A small motor slides tail-out into a gearbox's sleeve and must be kept there, yet come out without tools once the gearbox is off the car. Design the piece that holds it. Datum: the motor's rear face, distances measured toward the gearbox.

- Rear face: flat, with a 6 mm bearing boss 1.6 mm high and a turning 2 mm shaft through it.
- Sleeve: two flat outer faces 17.4 mm apart, starting 14.4 mm from the datum. The motor can go only 0.08 mm deeper into it, as the end wall is drafted.
- On the middle of each flat is a hook 5 mm wide and 0.8 high; its catching face is at 19.3 mm, its sloped tail at 16.1.
- Solder tabs stand out of one side of the motor at 2.5 mm, with 12.2 mm between them.
- On the tabs' side, the car's side plate lies 0.7 mm from the sleeve's flat. It has an opening there, 19 mm wide, from 2.2 mm behind the datum to 23.8 mm on the gearbox's side.
- The motor weighs 17 g. A wall hit stops the car from 0.64 m/s within about 1 mm, which throws the motor back with 3.5 N.
- 8,000 a year.

A U-shaped strap across the motor's tail, with a window in each leg that snaps over a hook, needs no screws and comes off with a fingernail. It has to flex over 0.8 mm hooks many times, so it is PET strip, 0.8 mm thick, cut flat with a simple die and bent hot.

The legs are 10 mm wide, which passes between the solder tabs with 1.1 mm each side. At the hooks they widen to 11 mm, because the 5.5 mm window takes out the middle. That leaves 2.75 mm each side, so the 3.5 N throw gives 1.75 / (5.5 x 0.8) = 0.4 MPa. The back is bent harder: 1.75 N at 2.8 mm, from the leg to the edge of the motor's flat rear, gives 6 x 4.9 / (6.5 x 0.8²) = 7 MPa beside the hole, against some 50 for PET. Stiffness and handling set the thickness, not strength.

The ends are no wider, because they must pass the solder tabs whenever the strap goes on or comes off. At 11 mm they have 0.6 mm each side there; 12 mm would leave only 0.1 mm, which the scatter of tabs and solder uses up.

The back widens to a 13 mm disc round a 6.5 mm hole, which clears the bearing boss and shaft. The windows' edges lie exactly on the hooks' catching faces, so at nominal size the motor has no free travel toward its tail. Hot bends scatter, though: a strap up to 0.08 mm short still latches, as the motor goes that much deeper, a shorter one only when it is pressed on so hard that its back bows, and a long one leaves its error as travel. The leg on the tabs' side reaches 0.1 mm into the side plate's opening and ends 1.2 mm short of its edge. Inside corners have a 2 mm radius.

CAD program (CadQuery, mm):

```python
"""Motor strap. The datum, the motor's rear face, is at x = -52 here; +x runs toward the gearbox, and the legs lie on both sides of z = 9.4."""

import cadquery as cq

BOX_T = 18.8
BOX_MID = BOX_T / 2
SLEEVE_T = 17.4
HOOK_X = -32.7
MOTOR_X = -26.5
CAN_L = 20
CAP_L = 5.5
STRAP_T, STRAP_W, STRAP_R, STRAP_END = 0.8, 10, 2, -29.4
STRAP_EYE, STRAP_WINDOW, STRAP_HOLE, STRAP_BOSS = (10.5, 11), (4, 5.5), 6.5, 13  # the eye must pass between the solder tabs, 12.2 apart
STRAP_BACK = MOTOR_X - CAN_L - CAP_L  # its inner face, on the end cap


def make_motor_strap():
    middle = cq.Workplane("XY", origin=(STRAP_BACK + 50, 0, BOX_MID))
    inner = middle.box(100, 3 * STRAP_EYE[1], SLEEVE_T).edges("|Y").fillet(STRAP_R)
    strap = (
        middle.box(100 + 2 * STRAP_T, 2 * STRAP_EYE[1], SLEEVE_T + 2 * STRAP_T)
        .edges("|Y")
        .fillet(STRAP_R + STRAP_T)
        .cut(inner)
    )

    plan = cq.Workplane("XY", origin=(0, 0, -1))
    eye = (
        plan.center(STRAP_END - STRAP_EYE[0] / 2, 0)
        .rect(*STRAP_EYE)
        .extrude(BOX_T + 2)
        .edges("|Z")
        .fillet(1)
    )
    window = plan.center(HOOK_X - STRAP_WINDOW[0] / 2, 0).rect(*STRAP_WINDOW).extrude(BOX_T + 2)
    outline = (
        plan.center(STRAP_END - 20, 0)
        .rect(40, STRAP_W)
        .extrude(BOX_T + 2)
        .union(eye)
        .cut(window)
    )
    strap = strap.intersect(outline)

    back = cq.Workplane("YZ", origin=(STRAP_BACK, 0, BOX_MID))
    boss = back.circle(STRAP_BOSS / 2).extrude(-STRAP_T)
    hole = back.circle(STRAP_HOLE / 2).extrude(2 * STRAP_T, both=True)
    return strap.union(boss).cut(hole)


result = make_motor_strap()
```
